- For the vertical axis of a circuit board mill: a fixed front cover that keeps dust off screw and rail while the slide moves past it.
- Datum: the screw's line, in the common front plane of two blocks; u runs down from the upper block's lower end.
- The blocks reach from u = −42 to 0 and from 176 to 236. M3 threads at u = −36, ±12 mm; u = −14, ±9 mm; u = 226, ±8 mm.
- The slide reaches round the cover through a slot 33 mm wide, from 1 mm behind the front plane to 2 mm in front.
- Pile seals lean in from housing walls 17 mm to each side.
- A 14 mm coupling lies behind, from u = −39.5 to −19.5. Its screws are tightened from the front, and a separate lid covers that spot.
- 150 a year.

The slide has to pass, yet the front must stay shut. A band that moves with the slide would need rollers at both ends. A rigid strip through the slide's slot needs none, and the pile seals close what is left beside it.

The slot is 3 mm deep, so a 1 mm strip on the blocks' front plane runs in its middle with 1 mm free before and behind. At 30 mm wide it has 1.5 mm at each edge. It spans 176 mm between the blocks. Held only at its ends it would give 0.24 mm for each newton pressed on it; half the thickness would give eight times that and rub.

It is laser cut from flat stainless 304, which the seals don't wear through as they would a coat. A window of 24 × 14 mm opens the way to the coupling's screws. The six holes are 3.4 mm.

The part in CadQuery (millimetres):

```python
"""Z strip."""

import cadquery as cq

THIN = 1
SCREW_8 = dict(d=8, lead=2, journal=6, bearing=17, width=6, lock=11, lock_t=5, pitch=0.75, end=5, end_l=9, nut=14, nut_l=12, flange=27, flange_t=4, flats=18, circle=21, angle=30, bolt=3, coupling=14, coupling_l=20)  # ball screw 8 x 2, bearings 706
Z_COUPLING_ROOM = 8
Z_ENDS = (-42, 236)
Z_STRIP_W = 30
Z_COVER_SCREWS = ((-36, 12), (-14, 9))
Z_TAIL_SCREW = (226, 8)
CLEAR = {3: 3.4, 4: 4.5, 5: 5.5, 6: 6.6, 8: 9}


def both(value):
    return (-value, value)


def block(x, y, z, radius):
    """A box between pairs of limits; radius rounds its upright corners."""
    return (
        cq.Workplane("XY", origin=(x[0], y[0], z[0]))
        .box(x[1] - x[0], y[1] - y[0], z[1] - z[0], centered=False)
        .edges("|Z")
        .fillet(radius)
    )


Z_COVER_HOLES = [(u, side * v) for u, v in Z_COVER_SCREWS for side in both(1)]
Z_TAIL_HOLES = [(Z_TAIL_SCREW[0], v) for v in both(Z_TAIL_SCREW[1])]


def make_z_strip():  # it lies flat and the slider reaches round it
    strip = block(Z_ENDS, both(Z_STRIP_W / 2), (0, THIN), 1)
    holes = (
        cq.Workplane("XY")
        .pushPoints(Z_COVER_HOLES + Z_TAIL_HOLES)
        .circle(CLEAR[3] / 2)
        .extrude(THIN)
    )
    window = block((Z_ENDS[0] + 3, -2 * SCREW_8["width"] - 3), both(Z_COUPLING_ROOM - 1), (0, THIN), 2)  # a window to the coupling, under its cover
    return strip.cut(holes).cut(window)


result = make_z_strip()
```
